Design the right-hand half of the casing round the servo in a small robot's lower leg. Both legs use it. Heights are below the knee axis, widths from the leg's middle plane, where the left half meets it.

- Servo: 26 mm across, 20 mm fore and aft, top at 21.5, shaft at 51.5. A collar 19.6 mm across stands 1 mm off its side, round the shaft.
- M2 threads in its side: at 25, 6.5 mm fore and aft.
- Two lead sockets at 31.5, 4.5 mm fore and aft, for 8 x 4.5 mm plugs that go in after closing.
- A lead clamp's M2 screw enters the servo's rear at 31.5, on the middle plane.
- Leg armour, which takes the knocks: its inner faces are 23.2 mm out. It is held at 37.2, 9.3 mm fore and aft, and at 25.3 in the middle.
- The ankle yoke's sides run 16 mm out. The collars of their threads, 11.6 mm from the shaft, come in to 15.55 mm. Below the shaft, its screw heads sweep a 15.4 mm radius, 55° each way.
- 10,000 a year, indoor use.

Collar, sockets, screws and armour all face sideways. A half shell pulled sideways from its mould therefore gets every one of those holes without slides. It is yellow ABS with 2 mm walls.

The side face lies 15 mm out: 2 mm over the servo, and 1 mm inside the ankle yoke's sides. Their thread collars pass over it with 0.55 mm to spare. The lower corners are cut off to stay within 14.8 mm of the shaft, inside the sweep of the screw heads.

Step screws hold it. Their 1.3 mm step seats on the servo through a 3.1 mm hole, so the plastic is not squeezed and doesn't creep. A 17.8 x 5.6 mm window passes both plugs.

Three posts, 5.2 mm across and about 8 mm tall, reach the armour. They stand in a triangle round the window, so that the armour can't rock, and are bored 1.6 mm for thread-forming screws.

Inside, two 1 mm ribs steady the servo's front. A pad behind the rear wall backs it on the servo. Its draft leaves 0.14 mm between them at the seam, so the clamp's screw bends the wall by that much and no more.

CAD program (CadQuery, mm):

```python
"""Shin right."""

import math
import cadquery as cq

WALL = 2
DRAFT = 2.5  # degrees, on walls and where the mould's halves shut on each other
PIN_DRAFT = 0.6  # degrees, on bosses, wells and ribs
RIB = 1
PILOT_D = 1.6
CLEAR_D = 2.4
LEAD_IN = 0.3
STEP_L = 1.3
STEP_HOLE, STEP_ROOM = 3.1, 4.8
CLAMP = (5, 11, 3.3)
SERVO_W, SERVO_T, SERVO_TAIL = 20, 26, 30  # the tail runs from the shaft to the far end
COLLAR_D = 19.6
FAR_HOLES = [(6.5, 26.5), (-6.5, 26.5)]
CLAMP_TAP = 20  # along the side, on the middle plane
TROUGH_AT = 20
SOCKET_AT = 4.5
PLUG_W = 8
PLUG_T = 4.5
PLUG_WINDOW = (2 * SOCKET_AT + PLUG_W + 0.8, PLUG_T + 1.1)
SERVO_FACE = SERVO_T / 2
SHELL_FACE = SERVO_FACE + WALL
CASE_SEAT = SERVO_FACE + STEP_L
YOKE_REACH = 18.5
SADDLE_T = 3
SHIN_L = YOKE_REACH + SADDLE_T + SERVO_TAIL
SHIN = [(13, -15), (-14.5, -15), (-15.5, -50), (-13, -58.5), (-6, -64.8), (5.5, -64.8), (13, -57)]
SHIN_BEVELS = [1, 3, 2.4, 1.8, 1.2, 1.2, 1]
LINK_TOP = -(YOKE_REACH + SADDLE_T)
ARMOUR_RIM, ARMOUR_Y, ARMOUR_BAND = [(23.3, 18.2), (26.6, 9.5), (26.6, -60), (23.8, -76.5)], 13, 17
ARMOUR_CORNERS = [(24.6, -13, 4), (24.8, -13, -52)]
ARMOUR_SCREWS = [(-9.3, -37.2), (9.3, -37.2), (0, -25.3)]
ARMOUR_POST_D = 5.2
ARMOUR_RAIL = 23.2  # the posts bear on rails inside the side plates


def box(u, v, width, height):
    return [(u + a * width / 2, v + b * height / 2) for a, b in ((-1, -1), (1, -1), (1, 1), (-1, 1))]


def sides(points):
    return list(zip(points, [*points[1:], points[0]]))


def lean(height, angle=DRAFT):
    return abs(height) * math.tan(math.radians(angle))


def inset(outline, by):
    """The outline with its sides moved inward, all alike or each by its own amount."""
    turn = math.copysign(1, sum(a[0] * b[1] - a[1] * b[0] for a, b in sides(outline)))
    lines = []
    for (a, b), step in zip(sides(outline), by if isinstance(by, list) else [by] * len(outline)):
        nu, nv = turn * (a[1] - b[1]) / math.dist(a, b), turn * (b[0] - a[0]) / math.dist(a, b)
        lines.append((nu, nv, nu * a[0] + nv * a[1] + step))
    return [
        ((c * e - f * b) / (a * e - d * b), (a * f - d * c) / (a * e - d * b))
        for (a, b, c), (d, e, f) in zip([lines[-1], *lines], lines)
    ]


def tower(outline, levels):
    """A flat-sided body along X through one outline at several levels (height, inset)."""
    rings = [[(x, y, z) for y, z in inset(outline, by)] for x, by in levels]
    polygons = [rings[0], rings[-1]]
    for low, high in zip(rings, rings[1:]):
        polygons += [[a, b, d, c] for (a, b), (c, d) in zip(sides(low), sides(high))]
    faces = [cq.Face.makeFromWires(cq.Wire.makePolygon(p, close=True)) for p in polygons]
    return cq.Workplane(obj=cq.Solid.makeSolid(cq.Shell.makeShell(faces)))


def prism(outline, start, end, draft=DRAFT, true_at=0):
    """A drafted extrusion that narrows from start to end."""
    lead = lean(true_at - start, draft)
    return tower(outline, [(start, -lead), (end, lean(end - start, draft) - lead)])


def pin(at, start, end, d, draft=PIN_DRAFT):
    """A round pin of diameter d at start, which widens toward end by the draft."""
    length = abs(end - start)
    cone = cq.Solid.makeCone(
        d / 2, d / 2 + lean(length, draft), length, cq.Vector(start, *at), cq.Vector(end - start, 0, 0)
    )
    return cq.Workplane(obj=cone)


def lead_in(at, mouth, inward, d, size=LEAD_IN):
    """The chamfer at the mouth of a hole of diameter d."""
    return pin(at, mouth + math.copysign(size + 0.2, inward), mouth, d - 0.4, 45)


def shin_body(wall=0, rise=4):
    """The half shell's body from its seam: drafted sides, bevels over the last rise, a flat top. With wall: the room in it."""
    side = lean(SHELL_FACE - rise)
    if not wall:
        return tower(SHIN, [(0, 0), (SHELL_FACE - rise, side), (SHELL_FACE, SHIN_BEVELS)])
    slopes = [math.atan2(bevel - side, rise) for bevel in SHIN_BEVELS]
    knee = SHELL_FACE - rise - wall * math.tan(sum(slopes) / len(slopes) / 2)
    top = [bevel + wall * math.tan(math.pi / 4 - slope / 2) for bevel, slope in zip(SHIN_BEVELS, slopes)]
    return tower(SHIN, [(-1, wall - lean(1)), (knee, wall + lean(knee)), (SHELL_FACE - wall, top)])


# Room taken by the armour: its rails and the inside of its side plate
rails = (
    cq.Workplane("XY", origin=(0, 0, -45))
    .polyline([
        (ARMOUR_RAIL, ARMOUR_Y),
        (ARMOUR_RAIL - lean(ARMOUR_Y + 20, PIN_DRAFT), -20),
        (30, -20),
        (30, ARMOUR_Y),
    ])
    .close()
    .extrude(30)
)
rim_x, rim_z = inset(ARMOUR_RIM, lean(ARMOUR_BAND))[1]
rim = cq.Vector(rim_x, ARMOUR_Y - ARMOUR_BAND, rim_z)
upper, lower = (cq.Vector(*corner) for corner in ARMOUR_CORNERS)
side_plate = (
    cq.Workplane(cq.Plane(origin=upper, xDir=lower - upper, normal=(lower - upper).cross(rim - upper)))
    .workplane(offset=-WALL)
    .rect(200, 200)
    .extrude(20)
)

# Outer skin, open at the top, with the armour's posts
skin = shin_body().cut(prism(box(0, LINK_TOP - 0.1 + 20, 120, 40), 30, -1))
for at in ARMOUR_SCREWS:
    post = pin(at, ARMOUR_RAIL + 0.2, SHELL_FACE - 1, ARMOUR_POST_D)
    skin = skin.union(post.cut(rails).cut(side_plate))

shin = skin.cut(shin_body(WALL))

# Ribs from the wall up to the side of the servo
servo = prism(
    box(0, (SERVO_TAIL - SERVO_W / 2) / 2 - SHIN_L, SERVO_W + 0.2, SERVO_TAIL + SERVO_W / 2 + 0.2),
    -1, 20, PIN_DRAFT, true_at=SERVO_FACE,
)
for z in (LINK_TOP - 3, 12 - SHIN_L):
    rib = prism(box(-10, z, 20, RIB), 20, 2, PIN_DRAFT, true_at=2)
    shin = shin.union(rib.cut(servo).intersect(shin_body(WALL / 2)))

# Collar hole
shin = shin.cut(
    cq.Workplane("YZ", origin=(SERVO_FACE - 0.5, 0, -SHIN_L)).circle((COLLAR_D + 0.2) / 2).extrude(7.5)
).cut(lead_in((0, -SHIN_L), SERVO_FACE, 1, COLLAR_D + 0.2))

# Case screw holes
for start, d in ((CASE_SEAT, STEP_ROOM), (SERVO_FACE - 0.5, STEP_HOLE)):
    shin = shin.cut(
        cq.Workplane("YZ", origin=(start, 0, -SHIN_L)).pushPoints(FAR_HOLES).circle(d / 2).extrude(20 - start)
    )

# Pilot holes in the posts
for at in ARMOUR_SCREWS:
    mouth = ARMOUR_RAIL + 0.1 - lean(ARMOUR_Y - at[0], PIN_DRAFT)
    shin = shin.cut(pin(at, SHELL_FACE, mouth, PILOT_D - 2 * lean(SHELL_FACE - mouth, PIN_DRAFT)))
    shin = shin.cut(lead_in(at, mouth, SHELL_FACE - mouth, PILOT_D))

# Lies open over both sockets of an upright servo
shin = shin.cut(
    prism(box(0, TROUGH_AT - SHIN_L, *PLUG_WINDOW), SERVO_FACE - 0.5, SHELL_FACE + 1, true_at=SHELL_FACE)
)

# Backs the rear wall on the servo, where a lead clamp's screw passes through the seam
clamp_z = CLAMP_TAP - SHIN_L
pad = prism(box(SERVO_W / 2 + 1, clamp_z, 2, CLAMP[0]), 20, 0, PIN_DRAFT, true_at=SERVO_FACE)
shin = shin.union(pad.intersect(skin)).cut(
    cq.Workplane("XZ", origin=(0, SERVO_W / 2 - 1, clamp_z)).circle(CLEAR_D / 2).extrude(-11)
)

result = shin.mirror("YZ")
```
